On the hollow spindle of a robot's tool axis, half of a split gear turns slightly against the other half on four small springs; this part keeps that half and the springs from rising, and gives a grease seal its running surface. Heights are from the loose gear's upper face. The steel spindle has a neck of 45.05 mm with a 40 mm bore, and a shoulder 47 mm across at 0.1 mm; the neck ends at 6.7 mm. The springs are straight and lie crosswise, between 25.6 and 31.7 mm radius. The housing's ceiling is at 3 mm, and above it sits a lip seal for a 50 mm shaft, 4 mm high. The spindle turns at up to 80 rpm in grease, and the axial load is only the weight of gear and springs. Make 400 a year.

Two jobs on one axis make a flanged ring, turned from C45 tube. Its disc is 64 mm across, so it covers the springs out to 31.7 mm radius with 0.3 mm to spare. At 2 mm thick it ends 0.9 mm below the ceiling.

The hub is 50 mm across for the seal and runs up level with the neck, 6.6 mm in all. At 80 rpm the lip slides at only 0.2 m/s, so I leave the steel unhardened.

There is no room for screws, so it is pressed on. The bore is 45 mm H7, up to 0.05 mm under the neck. Ring and neck have about the same 2.5 mm wall and share the strain, so each sees roughly half of 0.05 / 45 × 206,000 MPa, about 115 MPa. The hub's bevelled end is thinner and takes more, but never over the whole 229 MPa, which C45 bears.

It seats on the shoulder, and that leaves the loose gear its 0.1 mm. Small chamfers guide the press fit. For the seal's lip such a chamfer is too small. The hub enters from below, against the lip, and 0.4 mm would leave its end 49.2 mm across; a free lip is about 1 mm tighter than its 50 mm shaft, so it could catch and fold. The hub's upper outer edge therefore has a bevel of 1.5 mm at 45 degrees, its lower edge rounded to a radius of 0.5 mm. That brings the end to 47 mm, and the rounding stops at 5.0 mm, above the lip's track at about 4.6 mm.

The part in build123d (millimetres):

```python
"""J6 retainer. Up is +z; the loose gear's upper face, from which the brief counts heights, is at z = -142."""

from build123d import *

LEAD_IN = 0.5                            # chamfer unless a size is given; this part's are 0.4, but for the hub's bevel
UP, DOWN, FRONT, REAR, LEFT, RIGHT = (Vector(v) for v in ((0, 0, 1), (0, 0, -1), (1, 0, 0), (-1, 0, 0), (0, 1, 0), (0, -1, 0)))


def plane(way, at=(0, 0, 0)):
    """A work plane at a point, facing way."""
    way = Vector(way)
    return Plane(at, x_dir=LEFT if abs(way.Y) < 0.5 and abs(way.Z) < 0.9 else FRONT, z_dir=way)


def outline(points, on=Plane.XY):
    """A sketch through corners (u, v) or (u, v, radius)."""
    area = sum(a[0] * b[1] - b[0] * a[1] for a, b in zip(points, [*points[1:], points[0]]))
    with BuildSketch(on) as sketch:
        Polygon(*[p[:2] for p in (points if area > 0 else points[::-1])], align=None)
        for u, v, *radius in points:
            if radius and radius[0]:
                fillet(sketch.vertices().sort_by_distance((u, v, 0))[0], radius[0])
    return sketch.sketch


def turned(profile, way=UP, at=(0, 0, 0), mode=Mode.ADD):
    """A body of revolution; the profile's corners are (radius, height) or (radius, height, fillet)."""
    on = plane(way, at)
    return revolve(outline(profile, Plane(on.origin, x_dir=on.x_dir, z_dir=-on.y_dir)), Axis(on.origin, on.z_dir), mode=mode)


GEAR_Z = (-154, -142)
CEILING = -139
TOP_SEAL = (50, 58, 4)
SPLIT_PLAY = 0.1
RETAINER, RETAINER_FIT = (64, TOP_SEAL[0], 2), 0.05               # it keeps springs and loose half down: its disc, its hub, the disc's thickness; its interference
NECK = (45 + RETAINER_FIT) / 2
RETAINER_Z = GEAR_Z[1] + SPLIT_PLAY
SPINDLE_TOP = CEILING + TOP_SEAL[2] - 0.3
SEAL_LEAD = (1.5, 0.5)                   # the hub's bevel, which opens the seal's lip, and the radius of its lower edge


def chamfered(profile, *which, size=LEAD_IN):
    """A profile with some of its corners broken."""
    out = []
    for k, p in enumerate(profile):
        if k in which or k - len(profile) in which:
            out += [tuple(Vector(p) + (Vector(q) - Vector(p)).normalized() * size)[:2] for q in (profile[k - 1], profile[(k + 1) % len(profile)])]
        else:
            out.append(p)
    return out


def retainer_profile():
    inside, disc, hub, top = NECK - RETAINER_FIT / 2, RETAINER[0] / 2, RETAINER[1] / 2, RETAINER_Z + RETAINER[2]
    bevel, edge = SEAL_LEAD
    return chamfered([(inside, SPINDLE_TOP), (hub - bevel, SPINDLE_TOP), (hub, SPINDLE_TOP - bevel, edge), (hub, top), (disc, top), (disc, RETAINER_Z), (inside, RETAINER_Z)], 0, 4, 6, size=0.4)


with BuildPart() as part:
    turned(retainer_profile())

result = part.part
```
